In a robot's gripper, one lead screw opens and closes both jaws. A sliding piece carries the screw's nut and turns a pinion on each side. Datum: the screw's axis.

- Pinions: module 1.5, 20 teeth, 20° pressure angle, 13 mm wide, hardened; their axes lie 27 mm either side of the screw.
- Travel: 19.9 mm, which swings the pinions by 76°.
- Nut: bronze, M16 × 1.5 outside, 16 mm long, set in threadlocker so that the screw can't turn it out.
- At one end of the travel, the screw's 12 mm coupling reaches 7.6 mm into the piece.
- Slot: 20.4 mm wide; 49 mm long, travel included. The piece must not turn with the screw.
- Thrust: 3.1 kN in use, 4.3 kN at worst, shared by both pinions.
- Some grit and damp get in.
- 25 a year.

The pinions' pitch radius is 15 mm, so both rows of teeth have their pitch lines 12 mm from the screw's axis. One block with teeth on two sides keeps the jaws in step and balances their side forces.

Five gaps a side, at 4.71 mm pitch, cover the 19.9 mm of travel and make the block 24.6 mm long. The M16 thread runs right through. The nut fills 16 mm of it, and the other 8.6 mm swallow the screw's coupling.

The block is 20.2 mm wide and slides in the slot with 0.1 mm on each side, which stops it turning.

At worst each row pushes with 2.17 kN. The root stress is 2,167/(13 × 1.5 × 0.32) = 347 MPa, and the flanks are loaded harder still. So it is 42CrMo4, bought quenched and tempered, then milled and tapped; the teeth are cut next, and the block is gas-nitrided 0.3 mm deep with the thread masked. The wall between thread and tooth root is 2.1 mm: too thin for induction, whose heat would reach the thread and warp it. Nitriding, at about 510 °C, hardly moves it.

The part in CadQuery (millimetres):

```python
"""Jaw rack."""

import math
import cadquery as cq

JAW_PIVOT = (118, 27)
PALM_SLOT = 10.2
JAW_MODULE = 1.5
JAW_TEETH = 20
BACKLASH = 0.1
JAW_PITCH = math.pi * JAW_MODULE
PINION_R = JAW_MODULE * JAW_TEETH / 2
RACK_LINE = JAW_PIVOT[1] - PINION_R
RACK_HALF = 12.3
RACK_GAPS = 5


def rack_blank():
    return (
        cq.Workplane("XY")
        .box(2 * RACK_HALF, 2 * (RACK_LINE + JAW_MODULE), 2 * (PALM_SLOT - 0.1))
        .faces(">X")
        .workplane(origin=(0, 0, 0))
        .hole(16)
    )


def half(y):
    return (JAW_PITCH + 2 * BACKLASH) / 4 + (y - RACK_LINE) * math.tan(math.radians(20))


root, tip = RACK_LINE - 1.25 * JAW_MODULE, RACK_LINE + JAW_MODULE
gap = (
    cq.Workplane("XY")
    .polyline([
        (half(root), root),
        (half(tip + 1), tip + 1),
        (-half(tip + 1), tip + 1),
        (-half(root), root),
    ])
    .close()
    .extrude(PALM_SLOT, both=True)
)

rack = rack_blank()
for k in range(RACK_GAPS):
    one = gap.translate(((k - RACK_GAPS // 2) * JAW_PITCH, 0, 0))
    rack = rack.cut(one).cut(one.rotate((0, 0, 0), (0, 0, 1), 180))

result = rack
```
